At each end of a busway cover we need a solid anchor for the joint cover and for two side plates. Datum: x = 0 on the centreline, y = 0 at the housing's end and positive inward, z = 0 on the cover's floor.

Rails stand 119 apart, with lips closing to 117 from z 20.5 up, so it must slide in from the end. At x ±50, y 12.5, an M6 bolt comes up through the floor, reaching z 9.8, and the joint cover's M6 bolt comes down on the same axis. Both use one long hexagon nut, 10 across flats and 18 long, which nobody can hold with a spanner. Side plates 1.5 thick are riveted to the end face at x ±18, z 10, with 4.8 blind rivets of grip 3 to 5. They must be earthed through this part. Sealant has to get under its inner edge and round both ends. 12,000 a year.

The nuts need a pocket and the rivets need a thin wall with space behind it. A hollow section gives both, so I extrude a box 25 x 20 in 6063-T6 and saw it to 118. That leaves 0.5 at each end for sealant and 0.5 under the lips.

The roof is 6 thick, with hexagon holes 10.3 across flats broached through it. Each nut drops in, stands on the 1.5 floor and is held against turning over about 5 of its length. The lower bolt pulls the nut onto that floor and so clamps the block to the cover. The nut's top lies 0.5 below the roof's face.

The end wall is 3 thick, which with the plate makes a grip of 4.5. Its rivet holes are 4.9. The inner wall stops 0.5 above the cover, to let sealant in. The block stays uncoated and its seat on the cover is masked from paint, so that it earths the side plates.

The part in build123d (millimetres):

```python
"""End block. A hollow extrusion on the cover's floor; hexagon holes keep the long nuts from turning, and the side plates are riveted to its -y wall.

The origin is the block's middle: x 0, y 12.5, z 10 from the brief's datum, with the axes the same way round.
"""

from build123d import *

WIDTH = 125
WALL = 3
BLOCK_W = 118
BLOCK_L = 25
BLOCK_H = 20
BLOCK_WALL = 3
BLOCK_FLOOR = 1.5
BLOCK_ROOF = 6
BLOCK_R = 0.5
BLOCK_GAP = (WIDTH - 2 * WALL - BLOCK_W) / 2  # to each rail, and under the inner wall: room for sealant
BOLT_X = 50
BOLT_HOLE = 6.6
HEX_AF = 10
NUT_PLAY = 0.3
POP_X = 18
POP_HOLE = 4.9


def patch(u0, v0, u1, v1):
    """A rectangle between two corners."""
    with BuildSketch() as sketch:
        with Locations(((u0 + u1) / 2, (v0 + v1) / 2)):
            Rectangle(abs(u1 - u0), abs(v1 - v0))
    return sketch.sketch


with BuildPart() as block:
    with BuildSketch(Plane.YZ):
        RectangleRounded(BLOCK_L, BLOCK_H, BLOCK_R)
        with Locations((0, (BLOCK_FLOOR - BLOCK_ROOF) / 2)):
            RectangleRounded(BLOCK_L - 2 * BLOCK_WALL, BLOCK_H - BLOCK_FLOOR - BLOCK_ROOF, BLOCK_R, mode=Mode.SUBTRACT)
        add(patch(BLOCK_L / 2 - BLOCK_WALL, -BLOCK_H / 2, BLOCK_L / 2, BLOCK_GAP - BLOCK_H / 2), mode=Mode.SUBTRACT)
    extrude(amount=BLOCK_W / 2, both=True)
    with BuildSketch():
        with GridLocations(2 * BOLT_X, 0, 2, 1):
            RegularPolygon((HEX_AF + NUT_PLAY) / 2, 6, major_radius=False)
    extrude(amount=BLOCK_H / 2, mode=Mode.SUBTRACT)
    with GridLocations(2 * BOLT_X, 0, 2, 1):
        Hole(BOLT_HOLE / 2)
    with BuildSketch(Plane.XZ):
        with GridLocations(2 * POP_X, 0, 2, 1):
            Circle(POP_HOLE / 2)
    extrude(amount=BLOCK_L / 2, mode=Mode.SUBTRACT)

result = block.part
```
